- The sliding arm of a turret mill, carrying the head. Datum: the nod pivot at its front.
- Turret: 60 degree dovetail 30 deep, 144 across its sharp corners; flats 90 below the pivot. The turret's centre stands 171 to 527 behind the pivot over the 356 travel. Two locks, 150 either side of that centre, must always bear.
- An M10 stop screw enters from the left at the turret's centre, 105 down.
- Adapter: tongue 90 wide, 90 radius, 32 pin, three M12 clamp bolts at 64 radius. An upright worm, 100 behind the pivot, sets the nod.
- Rack: 20 wide, 410 long, from 144 back; its back lies 105 down.
- Six cable clips on the left side, each held by an M5 screw; the nod scale round the front of the right ear, held by two M3 screws.
- Loads: a 105 kg head, its spindle 245 ahead; 1,500 N sideways at a cutter 419 down, a twist of 630 N m.
- The 1,100 kg machine is lifted by it, from an M20 eye bolt.
- 300 a year, in mm.

Twist decides the section. The cutter turns the ram with 630 N m, and a closed box resists that far better than an open channel of the same weight. So I cast it in grey iron round a core, with 13 mm walls and two ring ribs, relieve it, and then mill it and grind the ways.

The locks lie between 21 and 677 mm behind the pivot over the travel. The dovetail runs from 8 to 690, so 13 mm still passes each lock at the ends.

A groove in the dovetail's left flank is 366 long. With the 10 mm stop screw in it, 356 of travel remains. A second groove, 22 wide and 15 deep, takes the rack.

The fork's ears are 45 thick. The bolts pass the right ear and screw into the left, so they draw both onto the tongue.

The eye bolt has its own boss inside the roof. Lifting stresses its thread with 10,800 N / 245 mm2 = 44 N/mm2. A lug with a 22 mm hole stands out at the rear.

CAD program (build123d, mm):

```python
"""Ram."""

import functools
import math
from typing import NamedTuple
from build123d import *

X, Y, Z = Vector(1, 0, 0), Vector(0, 1, 0), Vector(0, 0, 1)
COLUMN_TOP = 1334
TURRET_Y = 228
NOD_Y = -115
HEAD_Z = 1562
RAM_RANGE = (-184, 172)
FLOOR = Location()
TURRET = Pos(0, TURRET_Y, COLUMN_TOP)
RAM = Pos(0, NOD_Y, HEAD_Z)
RUN = 0.05  # play of a running fit, off the shaft
DRAFT, STOCK = 1.5, 4  # of sand castings: degrees, and stock for machining
LEAN = math.tan(math.radians(DRAFT))
EDGE = 0.5  # the chamfer that breaks a machined edge
ADD, CUT, KEEP = Mode.ADD, Mode.SUBTRACT, Mode.INTERSECT
AXES = {"X": X, "Y": Y, "Z": Z}


def facing(at, way, across=None):
    """A place whose z points along way, and whose x points across."""
    return Plane(origin=at, z_dir=way, x_dir=across).location


def way_of(place):
    return Plane(place).z_dir


def ring_of(count, r, z=0, start=0):
    return [Rot(0, 0, start + 360 * k / count) * Pos(r, 0, z) for k in range(count)]


def square_to(axis, w):
    return {"X": Plane.YZ.offset(w), "Y": Plane.XZ.offset(-w), "Z": Plane.XY.offset(w)}[axis]


def outline(points, plane=Plane.XY):
    """A closed sketch through corners (u, v) or (u, v, radius)."""
    with BuildSketch(plane) as sketch:
        Polygon(*[p[:2] for p in points], align=None)
        for u, v, radius in (p for p in points if len(p) > 2 and p[2]):
            fillet(sketch.vertices().sort_by_distance((u, v, 0))[0], radius)
    return sketch.sketch


def corners(u0, u1, v0, v1, r=0):
    return [(u0, v0, r), (u1, v0, r), (u1, v1, r), (u0, v1, r)]


def both_sides(half):
    """A whole outline from its half at u > 0."""
    return half + [(-p[0], *p[1:]) for p in reversed(half)]


def prism(axis, points, start, end, mode=ADD):
    extrude(outline(points, square_to(axis, start)), end - start, dir=AXES[axis], mode=mode)


def drafted(axis, points, start, end, parting=0, mode=ADD):
    """A prism along X or Z that has this outline, or sketch, at the parting, and draft away from it."""
    sketch = points if isinstance(points, Sketch) else outline(points)
    with BuildPart() as body:
        if start < parting:
            extrude(sketch, parting - start, taper=DRAFT)
            mirror(about=Plane.XY, mode=Mode.REPLACE)
        if end > parting:
            extrude(sketch, end - parting, taper=DRAFT)
    add(square_to(axis, parting).location * body.part, mode=mode)


def crowned(half, v0, v1, r0, r1):
    """An outline whose sides at v0 and v1 have draft from a parting at u = 0."""
    return [(0, v0), (half, v0 + LEAN * half, r0), (half, v1 - LEAN * half, r1), (0, v1), (-half, v1 - LEAN * half, r1), (-half, v0 + LEAN * half, r0)]


def block(x0, x1, y0, y1, z0, z1, mode=ADD):
    with Locations(((x0 + x1) / 2, (y0 + y1) / 2, (z0 + z1) / 2)):
        Box(abs(x1 - x0), abs(y1 - y0), abs(z1 - z0), mode=mode)


def rod(axis, d, start, end, at=(0, 0), mode=ADD):
    with Locations(square_to(axis, (start + end) / 2).location * Pos(*at)):
        Cylinder(d / 2, abs(end - start), mode=mode)


def bore(axis, d, start, end, at=(0, 0)):
    rod(axis, d, start, end, at, CUT)


def rods(places, d, start, end, mode=ADD):
    """A cylinder along the z of each place."""
    with Locations(*[p * Pos(0, 0, (start + end) / 2) for p in places]):
        Cylinder(d / 2, abs(end - start), mode=mode)


def turned(points, place=FLOOR, mode=ADD):
    """A profile of (radius, z) revolved about the z of a place."""
    plane = Plane(place * Plane.XZ.location)
    revolve(outline(points, plane), Axis(place.position, way_of(place)), mode=mode)


def stepped(start, *steps, hole=0):
    """A shaft or sleeve along z from start; each step is (diameter, z at which it ends)."""
    points, z = [(hole / 2, start)], start
    for d, end in steps:
        points, z = points + [(d / 2, z), (d / 2, end)], end
    turned(points + [(hole / 2, z)])


def edge_break(axis, u, v, du, dv, start, end):
    """What a chamfer cutter sweeps along the edge at (u, v), as the sizes of a prism; du and dv are 1 or -1, out of the metal."""
    return axis, [(u - du * (EDGE + 1), v + dv), (u + du, v + dv), (u + du, v - dv * (EDGE + 1))], start, end


def break_edges(breaks):
    for sizes in breaks:
        prism(*sizes, CUT)


def lofted(axis, rows, ruled=False, mode=ADD):
    """A loft through rows of (place along the axis, outline)."""
    loft([outline(points, square_to(axis, w)) for w, points in rows], ruled=ruled, mode=mode)


PITCH = {3: 0.5, 4: 0.7, 5: 0.8, 6: 1, 8: 1.25, 10: 1.5, 12: 1.75, 16: 2, 20: 2.5}
CLEAR = {3: 3.4, 4: 4.5, 5: 5.5, 6: 6.6, 8: 9, 10: 11, 12: 13.5, 16: 17.5}
FLATS = {3: 5.5, 4: 7, 5: 8, 6: 10, 8: 13, 10: 16, 12: 18, 16: 24}
CAP_HEAD = {**FLATS, 5: 8.5}
WASHER = {10: (10.5, 20, 2), 12: (13, 24, 2.5)}
CAP = "ISO4762"
BUTTON = "ISO7380"
SUNK = "ISO10642"
HEX = "ISO4017"
STUD = "ROD"
PAN = "large pan head screw DIN 921"


class Screws(NamedTuple):
    """Like screws. Each place is the middle of the face under a head, in the product's frame."""
    kind: str
    d: int
    length: float
    places: list

    def within(self, frame):
        return [frame.inverse() * p for p in self.places]


def clear(screws, frame, sink=0):
    """Clearance holes in the piece that lies at frame; sink is the room over the head's seat."""
    places, d = screws.within(frame), screws.d
    rods(places, CLEAR[d], -screws.length, 1, CUT)
    if screws.kind == SUNK:
        for p in places:
            turned([(0, -1.12 * d), (1.12 * d, 0), (1.12 * d, 1), (0, 1)], p, CUT)
    if sink:
        rods(places, {CAP: CAP_HEAD[d] + 1.5, PAN: 2.5 * d + 1, HEX: 2.5 * d}[screws.kind], 0, sink, CUT)


def tap(screws, frame):
    """Tapped holes in the piece that lies at frame, with the core hole beyond the thread; screws may be a list."""
    holes = []
    for like in screws if isinstance(screws, list) else [screws]:
        d, pitch = like.d, PITCH[like.d]
        with BuildPart() as hole:
            stepped(-like.length - 4 * pitch, (d - pitch, -like.length - 1.5 * pitch), (d, 1))
        holes += [place * hole.part for place in like.within(frame)]
    add(holes, mode=CUT)


class WormSet(NamedTuple):
    """A single-start right-hand worm of pitch diameter d, and its helical wheel."""
    module: float
    teeth: int
    d: float
    length: float
    face: float

    @property
    def apart(self):
        return (self.module * self.teeth + self.d) / 2


SLOPE = 1 / math.tan(math.radians(60))
GIB_T = 11
GIB_TAPER = 1 / 50
GIB_SINK = 6
GIB_SET = 12
LOCK_PLUNGER_L = 10


class Way(NamedTuple):
    """A 60 degree dovetail. In its frame z runs along the slide, from the middle of the hollow half, x points to
    the gib, and y from the tongue's tip to its root. relief is the room over the tip."""
    frame: Location
    half: float
    depth: float
    length: float
    relief: float

    @property
    def gib(self):
        return self.frame * Pos(self.half, 0, GIB_SET / 2)

    def edge(self, y):
        return self.half + RUN / 2 - SLOPE * y

    def gib_back(self, y, z):
        return self.edge(y) + GIB_T + GIB_TAPER * z

    def gib_seats(self):
        """The screws at the gib's thick and thin end, each driven home."""
        y, z = self.depth / 2, self.length / 2 - GIB_SINK - GIB_SET
        return Screws(PAN, 8, 25, [self.frame * facing((self.gib_back(y, s * z) + 7.5, y, s * z), s * Z) for s in (1, -1)])

    def gib_screws(self):
        thick, thin = self.gib_seats().places
        return self.gib_seats()._replace(places=[thick * Pos(0, 0, GIB_SET), thin])

    def plunger(self, z):
        """The place of a lock's plunger, whose bevel lies flat on the gib's back."""
        return self.frame * facing((self.gib_back(self.depth / 2, z), self.depth / 2, z), X, (0, SLOPE, -GIB_TAPER))

    def lock(self, z, handle):
        """The place of the lock screw behind that plunger; its handle points along handle."""
        return self.frame * facing((self.gib_back(self.depth / 2, z) + LOCK_PLUNGER_L, self.depth / 2, z), X, handle)


def tongue(way, frame, start, end, root=0):
    """The solid half, from start to end along the way's z, in the piece that lies at frame."""
    foot, lip = way.depth + root, way.half - 2 * SLOPE
    half = [(lip - EDGE, 0), (lip, EDGE), (lip, 2), (way.half - SLOPE * foot, foot)]
    plane = Plane(frame.inverse() * way.frame).offset(start)
    extrude(outline(both_sides(half), plane), end - start, dir=plane.z_dir)


RIB_T = 11
RIB_H = 20
SCALE_T = 0.8
BUSH_D, BUSH_L, WORM_JOURNAL = 30, 22, 14


class Scale(NamedTuple):
    """A strip round the z of its place, centred on x, with a tick at each degree up to reads."""
    place: Location
    r: float
    width: float
    reads: int

    @property
    def span(self):
        return self.reads + math.degrees(12 / self.r)

    def screws(self):
        angle = (self.reads + self.span) / 2
        return [self.place * Rot(0, 0, s * angle) * facing((self.r + SCALE_T, 0, self.width / 2), X) for s in (-1, 1)]


def worm_bores(gears, reach):
    """Journal, worm's room and the bush's thread: diameter, and where each ends."""
    return [(WORM_JOURNAL, -gears.length / 2 - 18), (min(gears.d + 2 * gears.module + 1, BUSH_D - 1.5), -gears.length / 2 - 2 - RUN), (BUSH_D, reach - BUSH_L - 3)]


def worm_bore(gears, place, reach):
    for d, end in worm_bores(gears, reach):
        rods([place], d, end, reach + 1, CUT)


TURRET_R = 167
TURRET_H = 138
TURRET_L = 460
RAM_WAY = Way(TURRET * facing((0, 0, TURRET_H - 30), -Y, X), 72, 30, TURRET_L, 2)
RAM_LOCK_AT = 150
RACK_MODULE = 2
RACK_W = 20
RACK_H = 20
RACK_DROP = 3
RACK_TEETH = (-31, 33)  # before and behind the pinion
RACK = TURRET * Pos(0, 0, TURRET_H - RAM_WAY.depth - RACK_DROP)  # on its pitch line, over the pinion
TURRET_SCALE = Scale(TURRET * facing((0, 0, 1), Z, -Y), TURRET_R, 37, 90)
RACK_SCREWS = Screws(CAP, 6, 20, [RACK * facing((0, k * math.pi * RACK_MODULE, 9), -Z) for k in (RACK_TEETH[0] + 2, RACK_TEETH[1] - 2)])
EAR_R, RAM_W, TONGUE_W, KNUCKLE_END, RAM_LUG, PIVOT_D = 90, 180, 90, 125, 820, 32
RAM_SIDE, RAM_PANEL = 86, 89
RAM_ROWS = [(y, RAM_SIDE, -EAR_R - 6, top) for y, top in ((KNUCKLE_END - 5, 77), (250, 88), (380, 96), (500, 91), (635, 69))]
RAM_TAIL = [RAM_ROWS[-1], (762, 84, -67, 69)]
RAM_BREAKS = [sizes for s in (-1, 1) for sizes in (  # the flats and the ears
    edge_break("Y", s * RAM_SIDE, -EAR_R, s, -1, KNUCKLE_END + 1, RAM_TAIL[0][0]), *[edge_break("Y", s * RAM_W / 2, v * EAR_R, s, v, -20, KNUCKLE_END + 1) for v in (-1, 1)])]
RAM_WALL, RAM_RIBS, RAM_PRINTS, RAM_VENT_Z = 13, (335, 540), (230, 450), -36
RAM_SOLE, RAM_LOCK_LAP = -EAR_R - RAM_WAY.depth, 13
RAM_TONGUE_Y = [TURRET_Y - NOD_Y - end + s * (RAM_LOCK_AT + RAM_LOCK_LAP) for s, end in zip((-1, 1), RAM_RANGE[::-1])]
RACK_GROOVE, RACK_GROOVE_FLOOR = corners(-RACK_W / 2 - 1, RACK_W / 2 + 1, 136, 562, 6), RAM_SOLE + RACK_H - RACK_MODULE - RACK_DROP
STOP_GROOVE = corners(TURRET_Y - NOD_Y - RAM_RANGE[1] - 5, TURRET_Y - NOD_Y - RAM_RANGE[0] + 5, RAM_SOLE + 9, RAM_SOLE + 21, 4)
FLANGE_R = 100
ADAPTER_FACE = -142
NOD_GEARS = WormSet(2, 88, 24, 36, 20)
WORM_REACH = 90
NOD_BOLT_R = 64
NOD_AXIS = RAM * facing((0, 0, 0), X, Y)
NOD_WORM = RAM * facing((0, NOD_GEARS.apart, 0), Z, -Y)
NOD_SCALE = Scale(RAM * facing((RAM_W / 2 - 2, 0, 0), -X, -Y), EAR_R, 20, 45)
TILT_ZERO_ANGLE = 40
TILT_SCALE = Scale(RAM * Rot(0, TILT_ZERO_ANGLE, 0) * facing((0, ADAPTER_FACE + 0.5, 0), Y, Z), FLANGE_R, 16, 90)
NOD_BOLTS = Screws(HEX, 12, 170, [NOD_AXIS * p for p in ring_of(3, NOD_BOLT_R, RAM_W / 2 + WASHER[12][2])])
EYE_BOLT = Screws(STUD, 20, 30, [RAM * Pos(0, 250, 85)])  # the hole by which the machine is lifted
CLIP_T = 1.5
CLIP_REACH = 13
RAM_CLIPS = [*[RAM * facing((-RAM_SIDE, y, -52), -X, -Z) for y in (300, 450, 600)],  # motor cable
             *[RAM * facing((-x, y, -30), -X, Z) for x, y in ((RAM_SIDE, 200), (RAM_PANEL, 400), (RAM_SIDE, 600))]]  # head cable


def clip_screws(clips):
    return Screws(BUTTON, 5, 8, [p * Pos(CLIP_REACH, 0, CLIP_T) for p in clips])


def ram_rows(rows, wall=0, sole=0):
    return [(y, crowned(w - wall, low + wall + sole, top - wall, 3, max(26 - wall, 3))) for y, w, low, top in rows]


def knuckle(r, end):
    with BuildSketch() as side:
        with BuildLine():
            Polyline((0, -r), (end, -r), (end, r), (0, r))
            ThreePointArc((0, r), (-r, 0), (0, -r))
        make_face()
    return side.sketch


def ram_fork(inset=0):
    """The room of the adapter's tongue, seen along x."""
    with BuildSketch(Plane.YZ) as side:
        Circle(EAR_R + 3 - inset)
        add(outline(corners(-EAR_R - 10, 62 - inset, -EAR_R - 10, EAR_R + 10)))
    return side.sketch


@functools.cache
def ram_core():
    """The hollow with its ring ribs, the eye bolt's boss and three openings."""
    hollow = [(KNUCKLE_END + 15, *RAM_ROWS[0][1:]), *RAM_ROWS[1:], (735, 84, -73, 69)]
    with BuildPart() as core:
        lofted("Y", ram_rows(hollow, RAM_WALL, 5), ruled=True)
        for y in RAM_RIBS:
            block(-RAM_W, RAM_W, y, y + RIB_T, -RAM_W, RAM_W, CUT)
        lofted("Y", ram_rows(hollow, RAM_WALL + RIB_H, 5), ruled=True)
        rods(EYE_BOLT.within(RAM), 50, -46, 5, CUT)
        rod("Y", 40, 700, RAM_TAIL[1][0], (0, RAM_VENT_Z))
        rods([Pos(0, y, 0) for y in RAM_PRINTS], 60, RAM_SOLE - 10, -60)
    return core.part


@functools.cache
def ram_casting():
    with BuildPart() as lug:
        prism("Z", corners(-62, 62, 680, RAM_LUG + 62, 61), -10, 70)
        drafted("X", corners(670, RAM_LUG + 70, -9, 67), -62, 62, mode=KEEP)
    with BuildPart() as casting:
        lofted("Y", ram_rows(RAM_TAIL), ruled=True)
        drafted("X", corners(0, RAM_TAIL[1][0] - 1, -RAM_W, RAM_W), -RAM_W, RAM_W, mode=KEEP)
        lofted("Y", ram_rows(RAM_ROWS))
        add(lug.part)
        drafted("X", knuckle(EAR_R + 5, KNUCKLE_END + 2), -RAM_W / 2 - 3, RAM_W / 2 + 3)
        drafted("X", corners(RAM_TONGUE_Y[0] - 5, RAM_TONGUE_Y[1] + 5, RAM_SOLE - 5, -76), -RAM_WAY.half - STOCK, RAM_WAY.half + STOCK)
        for s in (-1, 1):  # raised name panels
            drafted("X", [(182, 60, 10), (250, -38, 10), (548, -38, 10), (480, 60, 10)], *sorted((s * 80, s * RAM_PANEL)), s * 80)
        add(ram_core(), mode=CUT)
        extrude(ram_fork(STOCK), TONGUE_W / 2 - STOCK, both=True, mode=CUT)
    return casting.part


def ram_taps():
    far_ear = Screws(HEX, 12, NOD_BOLTS.length - 120, [p * Pos(0, 0, -120) for p in NOD_BOLTS.places])
    return [far_ear, EYE_BOLT, RACK_SCREWS, clip_screws(RAM_CLIPS), SCALE_SCREWS._replace(places=NOD_SCALE.screws())]


SCALE_SCREWS = Screws(BUTTON, 3, 6, [p for scale in (TURRET_SCALE, NOD_SCALE, TILT_SCALE) for p in scale.screws()])

middle = TURRET_Y - NOD_Y
with BuildPart() as faces:
    extrude(Plane.YZ * knuckle(EAR_R, KNUCKLE_END + 5), RAM_W / 2, both=True)
    block(-RAM_W / 2, RAM_W / 2, KNUCKLE_END + 5, RAM_LUG + 70, -EAR_R, RAM_W)
    tongue(RAM_WAY, RAM, middle - RAM_TONGUE_Y[1], middle - RAM_TONGUE_Y[0])
with BuildPart() as ram:
    add(ram_casting())
    add(faces.part, mode=KEEP)
    break_edges(RAM_BREAKS)
    bore("Z", 22, -10, 70, (0, RAM_LUG))
    # fork for the adapter's tongue
    extrude(ram_fork(), TONGUE_W / 2, both=True, mode=CUT)
    bore("X", PIVOT_D, -RAM_W / 2, RAM_W / 2)
    clear(NOD_BOLTS._replace(length=RAM_W / 2), RAM)
    worm_bore(NOD_GEARS, RAM.inverse() * NOD_WORM, WORM_REACH)
    # grooves for the rack and the stop screw
    prism("Z", RACK_GROOVE, RAM_SOLE, RACK_GROOVE_FLOOR, CUT)
    prism("X", STOP_GROOVE, -80, -48, CUT)
    rods(EYE_BOLT.within(RAM), 42, 0, 10, CUT)
    tap(ram_taps(), RAM)

result = ram.part
```
